This housing is the body of a robot's gripper head, with 60 needed a year for work in rain and rubble. Along its length, from the wrist's axis, it holds three 94.8 x 84.8 x 10 mm bulkheads that start at -100, -72 and 34 mm, each with M4 threads in its top and bottom edges at ±33 mm from the middle. On one side the wrist's drive enters with a 52 mm pilot on the wrist's axis and is held by four M5 screws on a 66 mm circle, driven from inside, with up to 107 N m; camera housings sit on top at -66 and below at -8 mm, each with two M3 screws 50 mm apart across and 30 mm along, and a lead hole 11 mm ahead of its centre.

The bulkheads want a straight box with a constant bore, so I saw 144 mm from 100 x 90 mm box section in 6061 with a 2.5 mm wall, a size whose supply must be checked. At nominal size that leaves 0.2 mm for the bulkheads to slide in, and no seam to seal. But extruded box this wide may be half a millimetre off, and bulkheads of 94.8 x 84.8 mm could then jam or sit loose. So each batch of box is measured first, and the bulkheads' rims are milled to 0.2 mm under its bore. The 52 mm hole for the wrist drive's pilot is then milled to H7, and all other holes are drilled in a jig.

The wrist's peak puts 107 / (4 x 0.033) = 810 N on each M5 screw. On 5 x 2.5 mm of wall that is 65 MPa if friction carried nothing, so the thin wall needs no added plate.

Those screws sit inside the box, where a key could hardly turn them. Four 10 mm holes in the opposite wall let the driver through, and ribbed rubber plugs then close them against the rain. Twelve 4.5 mm holes take the bulkheads' screws. The camera housings screw into M3 threads in the wall itself, five turns long, and their leads enter through 10 mm holes.

The model, in CadQuery:

```python
"""Head shell."""

import math
import cadquery as cq


def polar(r, angle):
    return r * math.cos(math.radians(angle)), r * math.sin(math.radians(angle))


def bolt_circle(d, count, start=0):
    return [polar(d / 2, start + 360 * k / count) for k in range(count)]


CLEAR = {3: 3.4, 4: 4.5, 5: 5.5, 6: 6.6, 8: 9}
ACTUATOR_PILOT = 52
ACTUATOR_BOLTS = bolt_circle(66, 4, 45)
SHELL_W, SHELL_H, SHELL_WALL, SHELL_R, SHELL_REAR, SHELL_FRONT = 100, 90, 2.5, 10, -100, 44
HEAD_PLATE_T = 10
HEAD_SCREW_X = 33
REAR_PLATE_Z = -72
HEAD_PLATE_ZS = (SHELL_REAR, REAR_PLATE_Z, SHELL_FRONT - HEAD_PLATE_T)
POD_SCREWS = [(25, 15), (-25, -15)]
TOP_POD_Z, CHIN_POD_Z, POD_LEAD_Y = -66, -8, 11
HEAD_WAY = 10


def rounded_bar(width, height, radius):
    return (
        cq.Workplane("XY", origin=(0, 0, SHELL_REAR))
        .rect(width, height)
        .extrude(SHELL_FRONT - SHELL_REAR)
        .edges("|Z")
        .fillet(radius)
    )


HEAD_SCREWS = [(s * HEAD_SCREW_X, z + HEAD_PLATE_T / 2) for z in HEAD_PLATE_ZS for s in (1, -1)]
POD_PLACES = [
    cq.Plane(origin=(0, up * SHELL_H / 2, z), xDir=(-up, 0, 0), normal=(0, up, 0))
    for up, z in ((1, TOP_POD_Z), (-1, CHIN_POD_Z))
]
WRIST_SIDE = cq.Plane(origin=(-SHELL_W / 2, 0, 0), xDir=(0, 0, 1), normal=(-1, 0, 0))

shell = rounded_bar(SHELL_W, SHELL_H, SHELL_R).cut(
    rounded_bar(SHELL_W - 2 * SHELL_WALL, SHELL_H - 2 * SHELL_WALL, SHELL_R - SHELL_WALL)
)
shell = shell.cut(
    cq.Workplane("XZ").pushPoints(HEAD_SCREWS).circle(CLEAR[4] / 2).extrude(SHELL_H, both=True)
)
for pod in POD_PLACES:
    shell = shell.cut(cq.Workplane(pod).pushPoints(POD_SCREWS).circle(3 / 2).extrude(-SHELL_WALL))
    shell = shell.cut(cq.Workplane(pod).center(0, POD_LEAD_Y).circle(HEAD_WAY / 2).extrude(-SHELL_WALL))
shell = shell.cut(cq.Workplane(WRIST_SIDE).circle(ACTUATOR_PILOT / 2).extrude(-SHELL_WALL))
shell = shell.cut(
    cq.Workplane(WRIST_SIDE).pushPoints(ACTUATOR_BOLTS).circle(CLEAR[5] / 2).extrude(-SHELL_WALL)
)
shell = shell.cut(
    cq.Workplane(WRIST_SIDE)
    .workplane(offset=SHELL_WALL - SHELL_W)
    .pushPoints(ACTUATOR_BOLTS)
    .circle(10 / 2)
    .extrude(-SHELL_WALL)
)  # for the driver

result = shell
```
